- One of two stub shafts on which a robot's forearm swings in the fork of its lower arm.
- Datum: the forearm housing's side face, outward positive.
- Housing: 65 mm H7 bore, 42 mm deep, with an M16 thread in its floor.
- Taper roller bearing 32013, 65 × 100 × 23 mm: inner ring from 21 to 44 mm.
- Lip seal from 10 to 20 mm, running on 80 mm.
- A cover leaves nothing but air between 44 and 60 mm.
- Load: 31 kN radially at the bearing's middle, in changing directions, over a 124° swing. No play is allowed in the housing.
- It goes in from outside and must come out the same way with hand tools.
- 200 a year.

The load keeps changing direction, so a sliding fit would work itself loose. The 40 mm spigot is 65.04 mm in a 65 mm bore, a press fit. It stops 2 mm above the bore's floor, so that the collar and not the spigot's end meets the housing.

The collar is 80 mm across and 21 mm long: it seats on the housing, carries the seal and backs the bearing. The journal beyond is 65 mm.

The load acts 32.5 mm from the housing, so it bends the shaft by 31 × 32.5 = 1,008 N m. On 65 mm with a 17.5 mm hole that is 38 MPa, low for 42CrMo4.

One M16 screw runs through the middle, its head sunk 16 mm so that it ends flush. Two M10 threads, 46 mm apart in the outer face, take a puller for removal. All seats are round on one axis, so the shaft is turned.

The model, in FreeCAD:

```python
"""Elbow shaft. z runs outward along its axis, and the housing's side face, the brief's datum, lies at z = 122."""

import math
import FreeCAD as App
import Part
from FreeCAD import Vector


def ring(d, count, first=0.0):
    """Places on a pitch circle."""
    angles = [math.radians(first + 360 * k / count) for k in range(count)]
    return [(d / 2 * math.cos(a), d / 2 * math.sin(a)) for a in angles]


LEAD = 1
PITCH = {3: 0.5, 4: 0.7, 5: 0.8, 6: 1, 8: 1.25, 10: 1.5, 12: 1.75, 16: 2, 20: 2.5}
CLEARANCE = {3: 3.4, 4: 4.5, 5: 5.5, 6: 6.6, 8: 9, 10: 11, 12: 13.5, 16: 17.5}
COUNTERBORE = {6: 11, 8: 15, 10: 18, 12: 20, 16: 26}
B32013 = (65, 100, 23)
ELBOW_SEAL = (80, 100, 10)
EAR_FACE = 172
ELBOW_BEARING_Z = EAR_FACE - 6 - B32013[2]
HUB_FACE = 122
STUB_FLOOR = 80
STUB_GRIP, PULLER_HOLES, PULLER_DEPTH = 0.04, ring(46, 2, 90), 18  # each elbow shaft is p6 in H7, and has two threads for a puller


def turned(profile):
    """A body of revolution about z from points in the XZ plane."""
    face = Part.Face(Part.makePolygon(profile + profile[:1]))
    return face.revolve(Vector(0, 0, 0), Vector(0, 0, 1), 360)


def stepped(outside, inside, edge):
    """A turned body from steps (diameter, from z, to z), outside and inside, with its outer corners chamfered."""
    points = [Vector(d / 2, 0, z) for d, *ends in outside for z in ends]
    points += [Vector(d / 2, 0, z) for d, *ends in inside[::-1] for z in ends[::-1]]
    profile = []
    for before, here, after in zip(points[-1:] + points, points, points[1:] + points[:1]):
        a, b = before - here, after - here
        if a.cross(b).y > 0:
            size = min(edge, a.Length / 3, b.Length / 3)
            profile += [here + way * (size / way.Length) for way in (a, b)]
        else:
            profile.append(here)
    return turned(profile)


def tapped(size, mouth, floor, at):
    """Tapped holes, down from the mouth; the tap drill goes past the thread by three pitches."""
    core, tip = round(size - PITCH[size] + 0.01, 1) / 2, floor - 3 * PITCH[size]
    holes = []
    for x, y in at:
        thread = Part.makeCylinder(size / 2, mouth - floor, Vector(x, y, floor))
        drill = Part.makeCylinder(core, mouth - tip, Vector(x, y, tip))
        holes.append(thread.fuse(drill).removeSplitter())
    return holes


collar, top = ELBOW_BEARING_Z, ELBOW_BEARING_Z + B32013[2]
shaft = stepped([(B32013[0] + STUB_GRIP, STUB_FLOOR + 2, HUB_FACE), (ELBOW_SEAL[0], HUB_FACE, collar), (B32013[0], collar, top)],
                [(CLEARANCE[16], STUB_FLOOR + 2, top - 16), (COUNTERBORE[16], top - 16, top)], LEAD)
shaft = shaft.cut(tapped(10, top, top - PULLER_DEPTH, PULLER_HOLES))

result = shaft.removeSplitter()
Part.show(result)
```
